- Joins the upper rail runner of a liquid handling robot to the carriage plate in front and the belt yoke behind. It also ends the carriage's travel.
- Datum: centre of the runner's top face; x along the beam, y to the rear, z up.
- Runner: M3 threads 4 mm deep on a 25 mm square.
- Carriage plate: rear face at y = -28, holes for M4 at x = ±37, z = 4.
- Belt yoke: front face at y = 26, holes for M3 at x = ±9, z = 4.
- Stops: brackets on the beam, from y = -26 to -18, reach z = 3. They must meet this part when its centre is 67 mm away.
- A cable tray's lip hangs to z = 10 near the front edge.
- Loads: 80 N upward, 81 mm in front of the runner, when tips are pressed on; 52 N along x from a stalled belt.
- Quantity: 150 a year.

This is a flat plate between four neighbours, milled from 6061 and anodised: 134 x 54 x 8 mm.

The 54 mm depth fills the space between carriage plate and yoke, so both screw straight onto its edges. The 134 mm length makes the ends the travel stops. They meet the brackets 67 mm from the centre, over a height of 3 mm, and no separate buffer block is needed.

The edge threads set the thickness. An M4 thread in an 8 mm edge keeps 2 mm of metal on each side; in a 6 mm edge it would keep 1 mm. A 10 mm plate would use up the 2 mm left under the tray's lip.

Strength is no issue. If this plate alone took the 80 N, it would see 80 x 68.5 / 1357 = 4 MPa at the front runner screws.

Four 3.4 mm holes take the runner's screws. The front edge has two M4 threads 13 mm deep, and the rear edge two M3 threads 9 mm deep.

The part in build123d (millimetres):

```python
"""Carriage shelf."""

from build123d import *

FRONT = (0, -1, 0)
BACK = (0, 1, 0)
UP = (0, 0, 1)
SIDES, CUT = (-1, 1), Mode.SUBTRACT
UNDER = (Align.CENTER, Align.CENTER, Align.MAX)
CLEAR = {2.5: 2.9, 3: 3.4, 4: 4.5, 5: 5.5, 8: 9}  # clearance holes
INNER, PLATE = 434, 8
HOME_X = -317
HOME_Y = 425
RAIL_15 = dict(w=15, h=10, pitch=40, top=16, gap=4, wide=32, long=58.8, holes=25, deep=4)  # miniature profile rails, long carriages
END_X = INNER - RAIL_15["top"] - PLATE
BEAM_Y = 506
BEAM_W = 36
BRACKET_W = 26
BEAM_BACK = BEAM_Y + BEAM_W / 2
X_CLAMP_Y = BEAM_BACK + PLATE
SHELF_SCREW_X = 37
COLUMN_D = 90
PLATE_Y = HOME_Y + COLUMN_D / 2


def seat(point, way, across=None):
    """A place whose z axis points along way."""
    return Plane(point, x_dir=across, z_dir=way).location


def flat(z, points, way=UP):
    return [seat((x, y, z), way) for x, y in points]


def facing(y, points, way=FRONT):
    return [seat((x, y, z), way) for x, z in points]


def corners(w, h, at=(0, 0)):
    return [(at[0] + a * w / 2, at[1] + b * h / 2) for a in SIDES for b in SIDES]


def drill(places, d, depth=PLATE):
    with Locations(*places):
        Cylinder(d / 2, depth, align=UNDER, mode=CUT)


def block(xs, ys, zs, mode=Mode.ADD):
    with Locations((sum(xs) / 2, sum(ys) / 2, sum(zs) / 2)):
        Box(*[abs(b - a) for a, b in (xs, ys, zs)], mode=mode)


w = HOME_X + END_X - BRACKET_W
with BuildPart() as p:
    block((-w, w), (PLATE_Y + PLATE - BEAM_Y, X_CLAMP_Y - BEAM_Y), (0, PLATE))
    drill(flat(PLATE, corners(RAIL_15["holes"], RAIL_15["holes"])), CLEAR[3])
    drill(facing(PLATE_Y + PLATE - BEAM_Y, [(s * SHELF_SCREW_X, PLATE / 2) for s in SIDES]), 4, 13)
    drill(facing(X_CLAMP_Y - BEAM_Y, [(s * 9, PLATE / 2) for s in SIDES], BACK), 3, 9)

result = p.part
```
